Sixty of these axles a year go under the middle of a crawling rescue robot, each with a free-running wheel at both ends, in water and grit. Measured in mm from the middle, two upright cheeks must be held with their inner faces at 45 on either side; each is 6 thick with a bore of 12, and outside it follow a spacer to 53.5, a 6201 bearing (12 × 32 × 10) that serves as the wheel, and a washer whose spigot reaches 3 back into the bearing's bore and takes a countersunk M6 screw. The axis lies 16 above the floor, and at worst one wheel bears the whole loaded robot, 183 N.

The axle does two jobs: it spaces the cheeks and it carries the wheels. Turned from 7075, it is light and needs only two diameters.

The middle is 15 mm across and 90 mm long, so its shoulders set the cheeks at ±45 mm. The ends are 11.98 mm and slide through cheek, spacer and bearing. They stop at 60 mm, half a millimetre short of the washer's spigot. The M6 screw therefore clamps washer, bearing, spacer and cheek against the shoulder, and not the washer against the axle's end.

The weakest place is at the cheek's outer face, where the M6 hole runs inside the 12 mm end. With the wheel's middle 7.5 mm further out, 183 N gives 1,370 Nmm on 158 mm³, or 9 MPa. That leaves ample room for knocks. The threads are 13 mm deep.

CAD program (build123d, mm):

```python
"""Wheel axle. It spaces the cheeks; its screws clamp wheel, spacer and cheek against its shoulders."""

from build123d import *

THREAD_PITCH = {2: 0.4, 2.5: 0.45, 3: 0.5, 4: 0.7, 5: 0.8, 6: 1}
BEARINGS = {686: (6, 13, 5), 6800: (10, 19, 5), 6801: (12, 21, 5), 6901: (12, 24, 6), 6201: (12, 32, 10)}
LEAD_IN = 0.3
SLIP = 0.04
PITCH_HALF = 45
WHEEL_Y = 53.5
HANG = (Align.CENTER, Align.CENTER, Align.MAX)


def on_level(z, points, way=1):
    """Places at x and y on a face that looks up or down."""
    return [Pos(x, y, z) * Rot(90 - 90 * way, 0, 0) for x, y in points]


def rounded(corners):
    """A polygon; a third number at a corner is its radius."""
    if sum(a[0] * b[1] - a[1] * b[0] for a, b in zip(corners, [*corners[1:], corners[0]])) < 0:
        corners = corners[::-1]
    with BuildSketch() as outline:
        Polygon(*[corner[:2] for corner in corners], align=None)
        for x, y, *radius in corners:
            if radius:
                fillet(outline.vertices().sort_by_distance((x, y, 0))[0], radius[0])
    return outline.sketch


def section(profile):
    """A profile of radii and heights, to be revolved about z."""
    return Plane.XZ * rounded(profile)


def stepped(start, outside, inside=None, lead=LEAD_IN):
    """The section of a turned piece. Its steps are (diameter, up to z), and each outer corner has a lead-in."""
    def line(steps):
        levels = [start, *(z for _, z in steps)]
        return [point for (d, _), low, high in zip(steps, levels, levels[1:]) for point in ((d / 2, low), (d / 2, high))]
    corners = line(outside) + line(inside or [(0, outside[-1][1])])[::-1]
    profile = []
    for before, here, after in zip(corners[-1:] + corners, corners, corners[1:] + corners[:1]):
        back, on = Vector(before) - Vector(here), Vector(after) - Vector(here)
        if here[0] and lead and on.cross(back).Z > 0:
            size = min(lead, back.length / 3, on.length / 3)
            profile += [tuple(Vector(here) + way.normalized() * size)[:2] for way in (back, on)]
        else:
            profile.append(here)
    return section(profile)


def bore(places, d, deep):
    with Locations(*places):
        Cylinder(d / 2, deep, align=HANG, mode=Mode.SUBTRACT)


def tap(places, size, deep):
    """A blind thread, drilled three pitches deeper. A thread that runs through is a bore of its size."""
    bore(places, size, deep)
    bore(places, size - THREAD_PITCH[size], deep + 3 * THREAD_PITCH[size])


CENTRE = [(0, 0)]
WHEEL_OUT = WHEEL_Y + BEARINGS[6201][2]

journal, end = BEARINGS[6201][0] - SLIP / 2, WHEEL_OUT - 3.5
with BuildPart() as axle:
    revolve(stepped(-end, [(journal, -PITCH_HALF), (15, PITCH_HALF), (journal, end)]), Axis.Z)
    for way in (1, -1):
        tap(on_level(way * end, CENTRE, way), 6, 13)

result = axle.part
```
